The robot's hood is a 3 mm plastic shell with a raw front edge on each side. Please design the coloured border that finishes the lower left one and stiffens it.

Coordinates: x left from the middle, y rearward from the front axle, z up from the ground. The hood's edge runs straight from (y 164, z 437) down to (y 397, z 140). Its outer face, which the border carries on flush, lies at y = 230 at x = 313 for z = 120, 315 for z = 215, and 317 from z = 330 to 440. It comes in by 0.038 mm for each mm rearward.

An upper border meets this one on the line from (164, 437) to (70, 442). Inboard, the side cover reaches x = 290. The steered front wheel sweeps to y = 155 and z = 315. Nothing may hang below z = 140.

People will push on it: allow 100 N. It lives outdoors at times. Ten a year.

The outer face has to continue a slightly curved hood, and only ten are needed, so I print it in PA12, fill it and paint it.

Seen from the side, the border is about 90 mm wide at the upper joint, where a 20 mm radius takes 4 mm off its front corner, and narrows to about 31 mm at its foot, where the front corner has a 30 mm radius. Its front edge passes behind the wheel's sweep. It is 13 mm thick, which stiffens the hood's edge and still clears the side cover.

A butt joint on a 3 mm edge would be weak. So a lap about 5 mm thick reaches 20 mm under the hood and is bonded there, with 0.15 mm left for glue. Along the 377 mm edge that is 7,500 mm². The worst push is on the front corner at the upper joint, 68 mm ahead of the hood's edge and so 78 mm from the lap's middle, where it pries at the glue. If only 100 mm of the lap's length takes it, the glue sees 100 × 78 / (100 × 20² / 6) + 100 / (100 × 20) = 1.2 MPa. A structural adhesive that suits both ABS and PA12 holds about 5 MPa on roughened faces. The lap also sets the border flush. The upper end is cut on the given line, so that the two borders can be bonded face to face.

The model, in CadQuery:

```python
"""Left lower trim."""

import math
import cadquery as cq

SKIN = 3  # formed ABS wall
BOND = 0.15  # glue line
HOOD_BOW = 0.17
HOOD_ROWS = ((-150, 0, 310, 735, 80), (120, 0, 313, 782, 80), (215, 0, 315, 795, 80), (330, 1, 317, 805, 105), (440, 4, 317, 805, 105),
             (520, 6.5, 306, 793, 105), (610, 10, 287, 752, 105), (690, 13, 266, 700, 100), (732, 14.5, 252, 665, 92),
             (750, 15, 237, 632, 80), (756, 15, 218, 600, 68), (757, 15, 196, 566, 56))
HOOD_PIVOT = 230
HOOD_TAPER = 0.038
ROOF_SLOPE = 15
HOOD_ELBOW, HOOD_HEEL, HEM_SLOPE = (164, 437), (397, 140), 9  # corners of the hood's edge as (y, z); its lower edge rises to the rear
TRIM_ELBOW, TRIM_HEEL, TRIM_BROW, TRIM_DEPTH = (70, 442), 366, (210, 759), 13
TRIM_CORNERS = (20, 30)  # radii at its elbow and its heel
LAP, LAP_T = 20, 5  # the trim reaches this far under the hood's edge; the thickness of that lap with its glue line
X = cq.Vector(1, 0, 0)
Z = cq.Vector(0, 0, 1)
sin, cos, tan = (lambda a, f=f: f(math.radians(a)) for f in (math.sin, math.cos, math.tan))


def even(rows, count):
    """Rows at even steps, on curves that pass through the given ones and never overshoot them."""
    steps = [math.sqrt(math.dist(a, b)) for a, b in zip(rows, rows[1:])]
    rates = [[(v - u) / h for u, v in zip(a, b)] for a, b, h in zip(rows, rows[1:], steps)]
    slopes = [rates[0], *([2 * p * q / (p + q) if p * q > 0 else 0 for p, q in zip(a, b)] for a, b in zip(rates, rates[1:])), rates[-1]]
    out = []
    for i in range(count):
        s, k = i * sum(steps) / (count - 1), 0
        while k < len(steps) - 1 and s > steps[k]:
            s, k = s - steps[k], k + 1
        t, h = s / steps[k], steps[k]
        out.append([(1 + 2 * t) * (1 - t) ** 2 * a + t * (1 - t) ** 2 * h * p + t * t * (3 - 2 * t) * b + t * t * (t - 1) * h * q
                    for a, b, p, q in zip(rows[k], rows[k + 1], slopes[k], slopes[k + 1])])
    return out


def blended(half, z, slope=0.0):
    """A closed symmetric outline from the corners (x, y, reach) of its left half, front to rear: four points to each corner and each straight."""
    corners = [*half, *((-x, y, r) for x, y, r in reversed(half) if x)]
    at = [cq.Vector(x, y, z - (y - HOOD_PIVOT) * tan(slope)) for x, y, _ in corners]
    ends = [[v + (n - v).normalized() * c[2] for n in (at[k - 1], at[(k + 1) % len(at)])] for k, (v, c) in enumerate(zip(at, corners))]
    points = []
    for k, (v, (a, b)) in enumerate(zip(at, ends)):
        points += [a * (1 - t) ** 2 + v * (2 * t * (1 - t)) + b * t * t for t in (0, 0.25, 0.5, 0.75)]
        points += [b + (ends[(k + 1) % len(at)][0] - b) * t for t in (0, 0.25, 0.5, 0.75)]
    return points


def sections(grid, wall, closed):
    """The outlines of a shell as wires, set in by wall square to its surface. Row `closed` is the rim of its flat face."""
    along = lambda a, p, b: ((p - a) * ((b - p).Length / (p - a).Length) + (b - p) * ((p - a).Length / (b - p).Length))
    wires, last = [], len(grid) - 1
    for i, row in enumerate(grid):
        moved = []
        for j, p in enumerate(row):
            ahead = along(row[j - 1], p, row[(j + 1) % len(row)])
            up = along(grid[i - 1][j], p, grid[i + 1][j]) if 0 < i < last else Z
            out = ahead.cross(up)
            if i == closed % len(grid):
                out = (row[len(row) // 3] - row[0]).cross(row[2 * len(row) // 3] - row[0]) * (1 if i else -1)
            moved.append(p - out.normalized() * wall)
        moved.append(moved[0])
        wires.append(cq.Wire.assembleEdges([cq.Edge.makeSpline(moved[k:k + 5], parameters=[0, 1, 2, 3, 4]) for k in range(0, len(row), 4)]))
    return wires


def hood_plan(z, slope, half, rear, corner, front=-260):
    width = lambda y: half - (y - HOOD_PIVOT) * HOOD_TAPER
    end = width(rear)
    apex = rear + 0.25 * end * HOOD_BOW
    return blended([(width(front), front, 40), (end, apex - end * HOOD_BOW, corner), (0, apex, 0.5 * end)], z, slope)


def hood_body(wall=0.0):
    return cq.Solid.makeLoft(sections([hood_plan(*r) for r in even(HOOD_ROWS, 50)], wall, -1))


HOOD_BROW = (HOOD_ELBOW[0] + 400 * sin(ROOF_SLOPE), HOOD_ELBOW[1] + 400 * cos(ROOF_SLOPE))


def hood_lining(blank):
    """What lies of that blank in the layer just inside the hood: the lap."""
    return blank.intersect(hood_body(SKIN + BOND)).cut(hood_body(SKIN + LAP_T))


def behind_edge(by):
    """The hood's front edge from brow to heel as (y, z), set back by so much."""
    brow, elbow, heel = (cq.Vector(*corner) for corner in (HOOD_BROW, HOOD_ELBOW, HOOD_HEEL))
    upper, lower = Z.cross(elbow - brow).normalized(), Z.cross(heel - elbow).normalized()
    hem = cq.Vector(cos(HEM_SLOPE), sin(HEM_SLOPE)) if by > 0 else cq.Vector(1, 0)
    return [(v.x, v.y) for v in (brow + upper * by, elbow + (upper + lower) * (by / (1 + upper.dot(lower))), heel + hem * (by / hem.dot(lower)))]


def trim_band():
    top = tuple(b + (b - e) * 0.2 for b, e in zip(TRIM_BROW, TRIM_ELBOW))
    lap = (
        cq.Workplane("YZ")
        .polyline([*behind_edge(LAP), HOOD_HEEL, *behind_edge(-3)[::-1]])
        .close()
        .extrude(400)
    )
    return (
        cq.Workplane("YZ")
        .polyline([*behind_edge(-BOND), (TRIM_HEEL, HOOD_HEEL[1]), TRIM_ELBOW, top])
        .close()
        .extrude(400)
        .edges(cq.selectors.NearestToPointSelector((200, *TRIM_ELBOW)))
        .fillet(TRIM_CORNERS[0])
        .edges(cq.selectors.NearestToPointSelector((200, TRIM_HEEL, HOOD_HEEL[1])))
        .fillet(TRIM_CORNERS[1])
        .intersect(hood_body())
        .cut(hood_body(TRIM_DEPTH))
        .union(hood_lining(lap))
    )


mitre = cq.Plane(
    origin=(0, *HOOD_ELBOW),
    xDir=X,
    normal=X.cross(cq.Vector(0, *HOOD_ELBOW) - cq.Vector(0, *TRIM_ELBOW)),
)
below_mitre = cq.Workplane(mitre).rect(2000, 2000).extrude(-1000)

result = trim_band().intersect(below_mitre)
```
